The right side of a packer's cabinet is closed by a panel that a mechanic takes off with a screwdriver or key. Behind it are a camshaft and gears.

Sizes from the cabinet's front edge and the top of its base:
- The panel lies on two upright strips, from 0 to 58 mm and from 432 to 490 mm back.
- M4 threads in the strips: at 44 and 446 mm back, each at heights of 40, 400 and 760 mm.
- The base's top is at height 0. The top cover's edge hangs down to 796 mm and stands 1.2 mm proud of the strips; the panel should be level with it.
- An upright tube covers the front 30 mm from a height of 698 mm.
- The cabinet also holds a 220 V motor, so the panel is earthed: an M5 stud is welded to its inner face, 401 mm back at a height of 510 mm, and a strap joins it to the rear strip.
- No gap that lets a finger in.
- In plain sight, wiped down, with no sharp edges.
- 500 a year.

The strips carry the panel on both long sides, so a flat sheet is enough. It is 304, 1.2 mm thick, and so ends level with the top cover. It is laser-cut without a fold. The edges are broken by 0.3 mm and the face is polished.

The size follows from the gaps. At 794 mm high it leaves 1 mm above the base and 1 mm under the cover. At 454 mm wide it starts 33 mm back, 3 mm behind the upright tube, and ends 3 mm short of the rear edge. It overlaps the strips by 25 and 55 mm, so no finger gets past.

Six holes of 4.5 mm take the M4 screws with some play. The corners have a radius of 3 mm. It weighs 454 × 794 × 1.2 mm³ × 7.9 g/cm³ = 3.4 kg, easy to lift off. The earth stud is welded on after cutting, so the program leaves it out; the strap is long enough to stand the panel on the floor, and must be back on the stud before the machine runs. A flat sheet this large can drum when it is knocked, and I accept that.

CAD program (OpenSCAD, mm):

```openscad
// Side panel. The origin is in the middle of its inner face, and z points out of the cabinet.
// The cabinet's heights below count from the floor, 130 mm under the base's top.

$fn = 96;

CLEAR_4 = 4.5;  // clearance hole for M4
RAIL_H = 40;
BASE_Z = 90;
BASE_TOP = BASE_Z + RAIL_H;
SHEET = 1.2;
CAB_D = 490;
CAB_TOP = 980;
SKIRT = 54;
SIDE_SCREW_Y = [44, CAB_D - 44];
SIDE_SCREW_Z = [170, 530, 890];
TUBE = 30;

// Centre of the panel in the cabinet: its x runs along the cabinet's y, its y along the cabinet's z
SIDE_PANEL_Y = (CAB_D + TUBE) / 2;
SIDE_PANEL_Z = (BASE_TOP + CAB_TOP - SKIRT) / 2;

eps = 0.1;

// Rectangle with round corners, from z0 to z1.
module slab(w, h, z0, z1, radius) {
    translate([0, 0, z0])
        linear_extrude(z1 - z0)
            offset(r = radius)
                square([w - 2 * radius, h - 2 * radius], center = true);
}

difference() {
    slab(CAB_D - TUBE - 6, CAB_TOP - SKIRT - BASE_TOP - 2, 0, SHEET, 3);

    for (y = SIDE_SCREW_Y, z = SIDE_SCREW_Z)
        translate([y - SIDE_PANEL_Y, z - SIDE_PANEL_Z, -eps])
            cylinder(d = CLEAR_4, h = SHEET + 2 * eps);
}
```
